We need the top member of the left half of a welded box beam, 1,850 mm long. A painting robot's carriage runs along the beam. Measure from the joint with the right half and from the beam's rear face.

The bar closes the box between a 10 mm rear web, flush with that face, and a front web that meets it 118 mm further forward. On top lies a profile guide 53 mm wide, centred 80 mm forward. It reaches 480 mm from the joint and has M14 screws every 120 mm, the first at 60 mm; they enter the bar by 16 mm. Behind it lies a gear rack, 30 mm square, whose front face is 25 mm forward. Its M8 screws sit 11 mm behind that face, at 62.5 and 187.5 mm, and enter by 14 mm. Guide and rack are each one piece, which runs on over the right half.

One of the carriage's two upper guide blocks can stand on this half, and pulls the guide forward with 7 kN. The pinion drives with 5.4 kN and pushes the rack forward with 2 kN. 200 a year.

Both side loads point forward, so the guide and the rack each get a shoulder 5 mm high in front of them. The shoulders take the 7 kN and the 2 kN, and they also set both parts straight along the beam.

The bar is S355 plate, because it is welded to both webs. It is 120 mm wide and 29 mm thick under the seats. Welding pulls a long bar out of true, so the seats and shoulders are milled after the box is welded. Both halves are dowelled together for this, because the guide and the rack cross the joint and would bend over a step there.

Four M14 threads go right through the 29 mm, which is more than the 16 mm the screws need. The two M8 threads are blind, 17 mm deep for 14 mm of screw.

The rear edge ends 3 mm short of the rack's tooth tips. The bar runs the full 1,850 mm, although the guide uses only the last 480 mm, because it also closes the box.

CAD program (CadQuery, mm):

```python
"""Left top bar."""

import cadquery as cq

M8_PITCH = 1.25
MODULE = 1850
BAR_W, BAR_T, BAR_Y = 120, 29, 812
TOP_GUIDE_Y = 850
GUIDE_W = 53
GUIDE_PITCH = 120
DATUM_H = 5
TOP_GUIDE_FROM = -480
LOW_GUIDE_HOLES = [GUIDE_PITCH * (k + 0.5) for k in range(-15, 15)]
TOP_GUIDE_HOLES = [x for x in LOW_GUIDE_HOLES if x > TOP_GUIDE_FROM]
RACK_Y = 905
RACK_HOLES = [125 * (k + 0.5) for k in range(-2, 9)]
RACK_HOLE_Y = 11
RACK_DATUM = 10


def tapped(points, size, pitch, depth):
    """Blind threads; the tap drill goes three pitches further."""
    core, end = (size - pitch) / 2, depth + 3 * pitch
    tool = (
        cq.Workplane("XZ")
        .polyline([(0, -end - 0.6 * core), (core, -end), (core, -depth), (size / 2, -depth), (size / 2, 0), (0, 0)])
        .close()
        .revolve(360, (0, 0, 0), (0, 1, 0))
        .val()
    )
    return cq.Workplane("XY").pushPoints(points).eachpoint(lambda at: tool.moved(at))


def top_bar(x0):
    """Carries the rack and the upper guide, each against a datum shoulder; its top is milled with both halves of the beam welded and dowelled together.

    x = 0 is the joint, and this half lies at -x; the beam's rear face is y = 930, and forward is -y; the seats are z = 0."""
    guide_datum = TOP_GUIDE_Y - GUIDE_W / 2
    section = [
        (BAR_Y, -BAR_T),
        (BAR_Y + BAR_W, -BAR_T),
        (BAR_Y + BAR_W, 0),
        (RACK_Y, 0),
        (RACK_Y, DATUM_H),
        (RACK_Y - RACK_DATUM, DATUM_H),
        (RACK_Y - RACK_DATUM, 0),
        (guide_datum, 0),
        (guide_datum, DATUM_H),
        (BAR_Y, DATUM_H),
    ]
    guide_holes = [(x, TOP_GUIDE_Y) for x in TOP_GUIDE_HOLES if x0 < x < x0 + MODULE]
    rack_holes = [(x, RACK_Y + RACK_HOLE_Y) for x in RACK_HOLES if x0 < x < x0 + MODULE]
    return (
        cq.Workplane("YZ", origin=(x0, 0, 0))
        .polyline(section)
        .close()
        .extrude(MODULE)
        .cut(cq.Workplane("XY").pushPoints(guide_holes).circle(14 / 2).extrude(-BAR_T))
        .cut(tapped(rack_holes, 8, M8_PITCH, 17))
    )


result = top_bar(-MODULE)
```
